Please do the tyre for our floor robot's wheels. There are four on each robot, so 800,000 a year, and the same one serves driven and free wheels.

The wheel's rim is 24 mm across and 10 mm wide, hard plastic. Around its middle runs a ridge 0.6 mm high, 1.6 wide at the top and 2.4 at the foot. Rolling diameter on the wheel: 30 to 31 mm. Each wheel carries up to 2 N.

The driven pair must grip tile, laminate and sealed wood with a friction of at least 0.3, dusty or slightly damp, or the robot can't free itself from a wall. When it does, that pair also gets dragged sideways, and the tyre must stay on. It should go on by hand and leave no marks.

Grip at only 2 N a wheel calls for a soft material, and TPE moulds quickly at this number.

The tyre is held by its own stretch. Its seat is moulded 23.4 mm across for the 24 mm rim, 2.5 % under size. A groove 0.6 mm deep takes the rim's ridge, so sideways scrubbing can't walk it off. The groove is shallow enough for the moulding to be stripped off its core.

The crown is moulded at 30 mm, and stretching adds about half a millimetre. The tread is rounded, 1 mm lower at its edges, so the tyre turns on a narrow patch when it is dragged round.

Twenty-four notches on each side, 1.1 mm wide, give dust and water somewhere to go. They stop 0.8 mm short of the middle, which leaves a continuous band to roll on. Grip on dusty and damp floors remains to be tested.

CAD program (FreeCAD, mm):

```python
"""Tyre."""

import math

import FreeCAD as App
import Part
from FreeCAD import Vector

DRAFT = 1
WHEEL_D = 30
WHEEL_W = 10
RIM_D = 24
TREADS = 24
TYRE_STRETCH = 0.6


def oblong(x0, x1, y0, y1, z):
    return Part.makePolygon([Vector(x0, y0, z), Vector(x1, y0, z), Vector(x1, y1, z), Vector(x0, y1, z), Vector(x0, y0, z)])


def slab(x0, x1, y0, y1, root, tip, angle=DRAFT):
    """A drafted extrusion: the plan lies at the height root, and narrows toward tip."""
    d = abs(tip - root) * math.tan(math.radians(angle))
    return Part.makeLoft([oblong(x0, x1, y0, y1, root), oblong(x0 + d, x1 - d, y0 + d, y1 - d, tip)], True, True)


r, seat, w = WHEEL_D / 2, (RIM_D - TYRE_STRETCH) / 2, WHEEL_W / 2
tread = Part.Arc(Vector(r - 1, 0, -w), Vector(r, 0, 0), Vector(r - 1, 0, w)).toShape()
inside = Part.makePolygon([Vector(x, 0, z) for x, z in (
    (r - 1, w), (seat, w), (seat, 1.25), (seat + 0.6, 0.85), (seat + 0.6, -0.85), (seat, -1.25), (seat, -w), (r - 1, -w))])
profile = Part.Face(Part.Wire([tread] + inside.Edges))
tyre = profile.revolve(Vector(0, 0, 0), Vector(0, 0, 1), 360)

notches = []
for side in (1, -1):
    notch = slab(r - 1.3, r + 1, -0.55, 0.55, side * w, side * 0.8)
    for i in range(TREADS):
        notches.append(notch.rotated(Vector(0, 0, 0), Vector(0, 0, 1), (180 + 360 * i) / TREADS))
tyre = tyre.cut(notches)

result = tyre
Part.show(result)
```
